Three leads of a drone's arm, two of 5.5 mm and one of 3.5 mm, pass through 22 mm round holes that must stay shut against spray and a daily hose-down. The same seal serves two places, 160,000 a year in all: the 2.7 mm wall of an electronics box, and an arm where the hole in a 45 mm tube with a 2 mm wall faces the hole in a 2.2 mm tray floor, 1.5 mm above the tube's crown. From the hole's centre the two thick leads lie 6.5 mm to either side and the thin one 7 mm off, square to them; the leads have their ends fitted before the seal goes on.

A soft plug that grips both hole and leads does this without glue, so I mould it in TPE.

The upper plug is about 23 mm across in a 22 mm hole. That squeezes it by half a millimetre all round and closes it on the leads, whose ways are cut to the leads' own diameters. A 27 mm flange fills the gap between tube and tray, and in the box it stops the seal against the wall. Below it a spigot, slightly tapered, reaches 2 mm under the tube's crown and centres the seal in the tube's hole.

A flat flange, 1.5 mm thick, would shut the tray's hole but not the tube's. From its crown to the hole's flanks the tube drops 22.5 - √(22.5² - 11²) = 2.9 mm, which is 0.9 mm below the end of the spigot, and spray would get in there. So the flange reaches down to the tube, its underside hollowed to the 45 mm diameter along the line of the two thick leads. It is also 0.3 mm thicker than the gap, so that the tray presses it onto the tube: 1.8 mm at the crown, 4.7 mm at the hole's flanks and 6.3 mm at the flange's rim beside them, where the tube has dropped 4.5 mm. In the box the added depth stands outside the wall. On the rear arms' seals its soft lip reaches 1.5 mm into the way of a screw that holds the nose's hood, and has to bend aside as the screw goes in.

Finished lead ends would not pass a closed hole. Each way therefore has a slit out to the rim, and the lead is laid in from the side. Were the slits moulded, 0.3 mm wide, pressing the plug home would shut them in the plug, but nothing squeezes the flange sideways, and spray could follow its slits into the tube. They are therefore cut with a blade after moulding: such a cut has no width, and the pressed flange keeps it shut. At least 1.4 mm of material stays outside each thick lead, so the rim does not tear when it is opened.

The part in OpenSCAD (millimetres), as moulded, before its slits are cut:

```openscad
// Lead seal. Shuts a round hole about an arm's three leads and grips them; on the arm its flange lies between tube and tray.
// The hole's centre is at x = y = 0. z = 0 is the tube's axis, 22.5 mm below its crown; x runs along the tube, in line with the two thick leads.

$fn = 96;

TUBE_D = 45;
ESC_FLOOR = 24;
LEAD_HOLE = 22;
LEAD_X = -22;
SQUEEZE = 0.3;                        // the flange is so much thicker than the gap between tube and tray
SUPPLY_PADS = [for (i = [1, -1]) [LEAD_X + i * 6.5, 0]];
SIGNAL_PLUG = [LEAD_X, 7];
LEAD_D = 5.5;
SIGNAL_D = 3.5;

r = LEAD_HOLE / 2;
low = TUBE_D / 2;

// A lead's hole through a seal, along z. After moulding, a blade slits the seal from the hole straight out to the rim.
module lead_way(at, d) {
    translate([at[0], at[1], -30])
        cylinder(d = d, h = 60);
}

module body() {
    rotate_extrude()
        polygon([
            [0, low - 5], [r + 2.5, low - 5], [r + 2.4, ESC_FLOOR],
            [r + 0.5, ESC_FLOOR], [r + 0.4, ESC_FLOOR + 1.7],
            [r - 0.1, ESC_FLOOR + 2.2], [0, ESC_FLOOR + 2.2]
        ]);
}

module spigot() {
    rotate_extrude()
        polygon([[0, low - 2], [r - 0.3, low - 2], [r, low], [0, low]]);
}

difference() {
    union() {
        difference() {
            body();
            // hollows the flange to the tube
            translate([-20, 0, -SQUEEZE])
                rotate([0, 90, 0])
                    cylinder(d = TUBE_D, h = 40, $fn = 240);
        }
        spigot();
    }
    translate([-LEAD_X, 0, 0]) {
        for (pad = SUPPLY_PADS)
            lead_way(pad, LEAD_D);
        lead_way(SIGNAL_PLUG, SIGNAL_D);
    }
}
```
